- Holds the sheave over which a winch lowers a water-sampling probe.
- Datum: the top of a printed plastic column, on the line's vertical axis. The top is 76 mm in diameter. It is 6 mm thick over a 41 mm bore, and solid for at least 18 mm down around the bore on the forward side.
- The sheave is 46 mm in diameter and 12 mm wide, on a 6 mm axle. The axle lies across the boat, 20 mm forward of the datum and 31 mm above it.
- The line drops straight down on the aft side. Forward, it runs to the drum at 12 degrees below level when wound in, and 17 degrees when run out.
- Line pull: 90 N in normal lifting. If the winch stalls, 320 N with the line wound in and 440 N with it run out.
- A nut on the datum axis reaches out to 9.3 mm.
- Damp, salty air. Two forks a year.

The two line pulls do not cancel. At the worst stall they leave about 421 N forward and 569 N down on the axle, so the fork must resist tipping forward.

It is milled in one piece from 6061-T6 and anodised. The cheeks are 18 mm deep along the boat and 6.25 mm thick. Each bends under 211 N on 26 mm, which gives about 16 MPa. The gap of 12.5 mm guides the sheave with 0.25 mm on each side. Fillets of 3.5 mm join cheeks and base.

The 5 mm base spreads to 56 mm, to take a screw outside each cheek. It starts 11 mm from the line's axis and so misses the nut.

The plastic under the screws is the weak link. That stall pulls each screw with about 440 N, or some 3 MPa on about 11 mm of full thread. This is to be tested.

CAD program (build123d, mm):

```python
"""Sheave fork. Its z is the boat's x from the sheave's axle, and its y points up from the column."""

from build123d import *

def facing(at, out, x_dir=None):
    """A place whose z axis points out of the work."""
    return Plane(at, x_dir=x_dir, z_dir=out).location


FORE = (1, 0, 0)
PORT = (0, 1, 0)
SIDES = (-1, 1)  # starboard, port
CLEAR = {2: 2.4, 3: 3.4, 4: 4.5, 5: 5.5, 6: 6.6, 8: 9}  # clearance holes
SLIP = 0.03
COLUMN_ENDS = (488, 592)
SHEAVE_R, SHEAVE_Z, SHEAVE_WIDTH, FORK_BASE, FORK_WIDTH = 20, 623, 12, 5, 25
FORK_SCREWS = [Pos(SHEAVE_R, side * 21, COLUMN_ENDS[1] + FORK_BASE) for side in SIDES]


def pierce(d, reach, *places):
    """Holes that go as far to both sides of their places."""
    with Locations(*places):
        Cylinder(d / 2, 2 * reach, mode=Mode.SUBTRACT)


gap, height = SHEAVE_WIDTH / 2 + 0.25, SHEAVE_Z - COLUMN_ENDS[1]
with BuildPart() as part:
    with BuildSketch(Plane.XY.offset(-9)) as outline:
        Polygon((0, 0), (28, 0), (28, FORK_BASE), (FORK_WIDTH / 2, FORK_BASE), (FORK_WIDTH / 2, height + 8), (gap, height + 8), (gap, FORK_BASE), (0, FORK_BASE), align=None)
        fillet(outline.vertices().filter_by_position(Axis.Y, FORK_BASE, FORK_BASE).filter_by_position(Axis.X, 1, 13), 3.5)
        mirror(about=Plane.YZ)
    extrude(amount=18)
    pierce(6 + SLIP, 15, facing((0, height, 0), FORE))
    pierce(CLEAR[4], 8, *[facing((at.position.Y, 0, at.position.X - SHEAVE_R), PORT) for at in FORK_SCREWS])

result = part.part
```
